Design the front wall of a rover's camera head, 2,000 a year, to hold a camera (12 g) and a lamp (6 g) looking forward. Heights are from the tilt axis, distances forward of it. The lens is 14 mm across, at height 3.5, with four M2 threads on a 21 mm square round it; behind its seat the camera takes 8.7 mm. The lamp is 16 mm across with an M6 stud and sits above the lens. The servo behind is 30 mm thick and has a 2 mm plate on each side; servo and plates end at 35.1 mm. A hood encloses the head: side walls 34.3 mm apart inside, roof underside at height 29, with M2 screws through each side wall at 39.5 mm forward, heights -6 and 14. The head swings and gets knocked, in dry use.

Both units need a flat face and the hood needs two flat sides, so I fold a U from 2 mm 5052, laser-cut and anodised.

The face stands 47.5 mm forward. Behind it come the sheet, 8.7 mm of camera and then 1.7 mm of air before the servo. The legs run back 12 mm and stop 0.4 mm short of the servo's side plates, which lie in line with them. They measure 34 mm over the outside, which leaves 0.15 mm a side in the hood. Two M2 threads in each take the hood's screws, so no nut has to be held inside.

The lens passes through a 14.8 mm hole with 2.4 mm holes round it. I put the lamp at height 19.5: its rim then clears the lens by 1 mm, and its stud needs only a 6.2 mm hole. The face rises to 28 mm, just under the roof, with its top corners cut off to follow the hood's shoulders.

The camera's holes end 1.3 mm from where the bends begin, and the leg threads 3 mm. Holes cut before folding want about 4 mm there in this sheet, or the bend pulls them out of round. So I leave these eight out of the laser's flat pattern: they are drilled, and the legs tapped, after folding and before anodising. The program too makes them after the folds.

CAD program (OpenSCAD, mm):

```openscad
// Camera plate. The face lies in XY with y up; the legs point rearward along +z.
//
// The origin is on the front of the face, level with the tilt axis and 47.5 mm forward of it.
// In the constants, u runs rearward and w upward from the tilt axis.

$fn = 96;
eps = 0.01;

SHEET = 2;
BEND_R = 2;
M2_CLEAR = 2.4;

// From the sharp outer corner of a bend to where its radius begins.
function setback(angle) = (BEND_R + SHEET) * tan(angle / 2);

SERVO_TAIL = 35.1;
SERVO_THICK = 30;
FACE_SCREWS = [[-39.5, -6], [-39.5, 14]];
FACE_U = -47.5;
LENS_W = 3.5;
LENS_D = 14;
LAMP_W = 19.5;
CAMERA_HOLES = 21;

half = SERVO_THICK / 2 - BEND_R;
low = -12;
high = 19;
leg = -SERVO_TAIL - 0.4 - FACE_U - setback(90);

module face() {
    linear_extrude(SHEET)
        difference() {
            polygon([
                [half, low], [half, high + 3.5], [half - 5.5, high + 9],
                [-half + 5.5, high + 9], [-half, high + 3.5], [-half, low]
            ]);
            translate([0, LAMP_W]) circle(3.1);
            translate([0, LENS_W]) circle(LENS_D / 2 + 0.4);
        }
}

// Section of a bend and its leg, with the bend's centre at the origin.
module wing_section() {
    outer = BEND_R + SHEET;
    difference() {
        intersection() {
            circle(outer);
            translate([0, -outer]) square(outer);
        }
        circle(BEND_R);
    }
    translate([BEND_R, 0]) square([SHEET, leg]);
    // Runs into the face
    translate([-eps, -outer]) square([2 * eps, SHEET]);
}

module wing() {
    difference() {
        translate([half, high, SHEET + BEND_R])
            rotate([90, 0, 0])
                linear_extrude(high - low) wing_section();
        // Too near the bend for the laser: drilled after folding, and tapped M2
        for (p = FACE_SCREWS)
            translate([half + BEND_R - eps, p[1], p[0] - FACE_U])
                rotate([0, 90, 0])
                    cylinder(r = 1, h = SHEET + 2 * eps);
    }
}

difference() {
    union() {
        face();
        wing();
        mirror([1, 0, 0]) wing();
    }
    // The camera's holes, also drilled after folding
    for (x = [-1, 1], y = [-1, 1])
        translate([x * CAMERA_HOLES / 2, LENS_W + y * CAMERA_HOLES / 2, -eps])
            cylinder(d = M2_CLEAR, h = SHEET + 2 * eps);
}
```
